- Weather lid over a drone's parachute. It must stay on in flight and come off straight upward when the launcher fires.
- Datum: centre of the opening, on top of the roof round it; z up. The opening is 182 mm square.
- Box below: wall inner faces 89 mm from the centre. Each wall has two windows, 20 mm wide and 6 mm high, 48 mm either side of its middle, with their top edges at z = -13.
- The packed canopy is 168 mm square and reaches z = -8.
- A 3 mm foam seal goes between lid and roof, and pushes up with about 26 N.
- A 2.5 mm cord leaves at each corner.
- Room on the roof: 101 mm from the centre on every side.
- 100 a year, outdoors.

Screws or a latch would hold against the launcher, so eight hooks snap into the eight windows. Their holding faces slope at 50 degrees, so a hard push springs them inward. I estimate 14 N a hook, 112 N in all against the seal's 26 N; this must be tested.

Each hook is 16 mm wide and 2 mm thick. To pass the wall it bends 1.4 mm over 16.3 mm, a strain of 3 x 2 x 1.4 / (2 x 16.3²) = 1.6%, which PA12 takes well.

The lid is 200 mm square with a 2 mm skin. A recess leaves 2 mm for the 3 mm seal, which squeezes it. The rim ends 0.3 mm above the roof, so an uneven roof does not lift the lid off its seal. A slot 4.5 mm wide lets the cord out at each corner.

For 100 a year with eight undercut hooks, powder printing avoids a costly mould.

CAD program (CadQuery, mm):

```python
"""Parachute lid. Its seal lies on the cover at z = 0; the launcher throws it off its ramped hooks."""

import math
import cadquery as cq

THIN = 1
GLUE = 0.1  # here the play between a hook and the box's wall
TUBE_H = 30
UPPER_Z = 337
DECK_Z = UPPER_Z + TUBE_H / 2
DECK_TOP = DECK_Z + THIN
SEAL_T = 1
COVER_Z = DECK_TOP + SEAL_T
COVER_H = 67
COVER_TOP = COVER_Z + COVER_H
LID_W, LID_R, LID_T, LID_SKIN = 200, 16, 4, 2
LID_GAP = 0.3  # under its rim, for the scatter of the formed roof
CHUTE_W = 180
HOOK_W, HOOK_T, HOOK_L, HOOK_TIP, HOOK_BARB, HOOK_RAMP, HOOK_PITCH = 16, 2, 18, 5, 1.5, 50, 96  # each hook lets go at about 14 N
LID_RECESS = (194, 194, 13)
CORD_D = 2.5


def about(width, middle=0):
    return middle - width / 2, middle + width / 2


def rounded(w, h, r, depth, z=0):
    return cq.Workplane("XY", origin=(0, 0, z)).rect(w, h).extrude(depth).edges("|Z").fillet(r)


HOOK_CATCH = COVER_TOP - HOOK_L + HOOK_TIP  # height of the faces by which the lid's hooks hold

face, catch, under = CHUTE_W / 2 - THIN - GLUE, HOOK_CATCH - COVER_TOP, LID_T - LID_SKIN
crest = catch - HOOK_BARB / math.tan(math.radians(HOOK_RAMP))
hook = [(face, under), (face, catch), (face + HOOK_BARB, crest), (face + HOOK_BARB, crest - 0.5), (face - 0.5, -HOOK_L), (face - HOOK_T, -HOOK_L), (face - HOOK_T, under)]

lid = rounded(LID_W, LID_W, LID_R, LID_T - LID_GAP, LID_GAP).faces(">Z").edges().fillet(1)
lid = lid.cut(rounded(*LID_RECESS, under))

# ways out for the bridle
ways = cq.Workplane("XY").polarArray(LID_W * 0.65, 45, 360, 4).rect(40, CORD_D + 2).extrude(CORD_D + 0.3)
lid = lid.cut(ways)

for turn in (0, 90, 180, 270):
    for along in about(HOOK_PITCH):
        barb = cq.Workplane("XZ").workplane(offset=along).polyline(hook).close().extrude(HOOK_W / 2, both=True)
        lid = lid.union(barb.rotate((0, 0, 0), (0, 0, 1), turn))

result = lid
```
